Both arms of a toy robot sit on one cross shaft. A lever lifts them through a torsion spring, which yields when a child holds the arms down. Two equal collars tie lever and spring to the shaft. Positions are along the shaft from the toy's middle.
- The shaft has a 3 mm square from a shoulder at 24.4 mm outward; the right arm's hub begins at 43.4 mm.
- The lever, 2.4 mm thick, turns freely on the inner collar. Its straight flank lies 4.5 mm from the axis, reaches 7 mm down, and must be stopped there.
- The spring has a bore of 7 mm, which shrinks by 0.2 mm when wound. Its far leg, 7 mm long, needs a hold on the outer collar.
- Preload: 0.068 N m.
- Fixed ribs begin at 43.4 mm and come within 7.2 mm of the axis. Whatever sweeps past them needs 0.5 mm of clearance.
- 200,000 collars a year.

One moulding has to stop the lever in one place and hold the spring in the other, so each collar has a single lug that does either job. It stands 2.6 mm proud of the face, enough to cover the lever's 2.4, and its inner side lies 4.52 mm from the axis, against the lever's flank. The load there is about 68/7 = 10 N.

A sleeve of 6.2 mm carries the lever and passes through the spring, with 0.6 mm to spare when that is wound. It leaves nearly 0.8 mm of wall over the corners of the square at its thin end. Each sleeve is 6.5 mm long, so the two meet and set the distance between the faces. With hubs of 2.9 mm the pair fills 18.8 of the 19 mm.

The lug would sweep past the ribs, so it stands back 0.8 mm from the hub's end and clears them by 1 mm. Acetal lets the lever turn on the sleeve.

CAD program (build123d, mm):

```python
"""Arm collar. From its face, square on the arm shaft. The lug of one is the lever's stop; that of the other takes the spring's far leg."""

import math
from build123d import *

def slope(angle):
    return math.tan(math.radians(angle))


RIB_DRAFT = 0.6
PLAY = 0.1
RUN = 0.2
ARM_SQUARE = 3
LEVER_W = 9
LEVER_FACE = 2.4
LEVER_TAIL = 7
COLLAR_T, SLEEVE_D, SLEEVE_L = 2.9, 6.2, 6.5  # two collars fill the right square, from its shoulder to the arm
LUG_RELIEF = 0.8  # a collar's lug stands back from its hub, and passes the arms' stop
CUT = Mode.SUBTRACT


def spot(axis, u, v, w):
    """The point w along an axis, at u, v on the other two in the order x, y, z."""
    return Vector(*{"x": (w, u, v), "y": (u, w, v), "z": (u, v, w)}[axis])


def rect(u0, u1, v0, v1):
    return [(u0, v0), (u1, v0), (u1, v1), (u0, v1)]


def contour(corners, place, r=0, inset=0):
    """A closed wire through corners (u, v) or (u, v, radius), set in by inset; place(u, v) puts it in space."""
    points = [Vector(c[0], c[1]) for c in corners]
    hand = math.copysign(1, sum(a.cross(b).Z for a, b in zip(points, points[1:] + points[:1])))
    runs = []
    for k, corner in enumerate(corners):
        come, go = (points[k] - points[k - 1]).normalized(), (points[(k + 1) % len(points)] - points[k]).normalized()
        bend = math.atan2(come.cross(go).Z, come.dot(go))
        left = Vector(-(come + go).Y, (come + go).X).normalized()
        point = points[k] + left * (hand * inset / math.cos(bend / 2))
        radius = corner[2] if len(corner) > 2 else r
        if radius:
            radius = max(radius - inset * math.copysign(1, bend * hand), 0.1)
            back = radius * math.tan(abs(bend) / 2)
            runs.append([point - come * back, point + left * math.copysign(radius / math.cos(bend / 2) - radius, bend), point + go * back])
        else:
            runs.append([point])
    runs, edges = [[place(p.X, p.Y) for p in run] for run in runs], []
    for run, after in zip(runs, runs[1:] + runs[:1]):
        edges += [Edge.make_three_point_arc(*run)] if len(run) > 1 else []
        edges += [Edge.make_line(run[-1], after[0])] if (run[-1] - after[0]).length > 1e-5 else []
    return Wire(edges)


def prism(axis, corners, a, b, draft=0, r=0, inset=0):
    """An outline extruded along an axis from a to b, narrowing by draft."""
    def sketch(level, more=0):
        return Face(contour(corners, lambda u, v: spot(axis, u, v, level), r, inset + more))

    with BuildPart() as feature:
        if draft:
            loft([sketch(a), sketch(b, abs(b - a) * slope(draft))], ruled=True)
        else:
            extrude(sketch(a), amount=abs(b - a), dir=spot(axis, 0, 0, b - a).normalized())
    return feature.solid()


def rod(axis, d, at, a, b, draft=0):
    """A round pin or hole along an axis from a to b, d across at a, narrowing by draft."""
    plane, length = Plane(spot(axis, *at, a), x_dir=spot(axis, 0.6, 0.8, 0), z_dir=spot(axis, 0, 0, b - a)), abs(b - a)
    return Solid.make_cone(d / 2, d / 2 - length * slope(draft), length, plane) if draft else Solid.make_cylinder(d / 2, length, plane)


def block(x0, x1, y0, y1, z0, z1):
    return prism("z", rect(x0, x1, y0, y1), z0, z1)


half, lug, square = LEVER_W / 2, (-LEVER_W / 2 - 2, -LEVER_W / 2 - 0.02, -LEVER_TAIL, -LEVER_TAIL + 3), (ARM_SQUARE + PLAY / 2) / 2
with BuildPart() as collar:
    with BuildSketch():
        Circle(half)
        Polygon((0, 0), (-half + 0.2, 0), (lug[0], lug[3]), (lug[0], lug[2]), (lug[1], lug[2]), (0, -half + 0.2), align=None)
    extrude(amount=LUG_RELIEF - COLLAR_T)
    with BuildSketch():
        Circle(half)
    extrude(amount=-COLLAR_T)
    add([rod("z", SLEEVE_D, (0, 0), 0, SLEEVE_L, RIB_DRAFT), block(*lug, 0, LEVER_FACE + RUN)])
    add([prism("z", rect(-square, square, -square, square), 0, z, -RIB_DRAFT) for z in (-COLLAR_T - 1, SLEEVE_L + 1)], mode=CUT)

result = collar.part
```
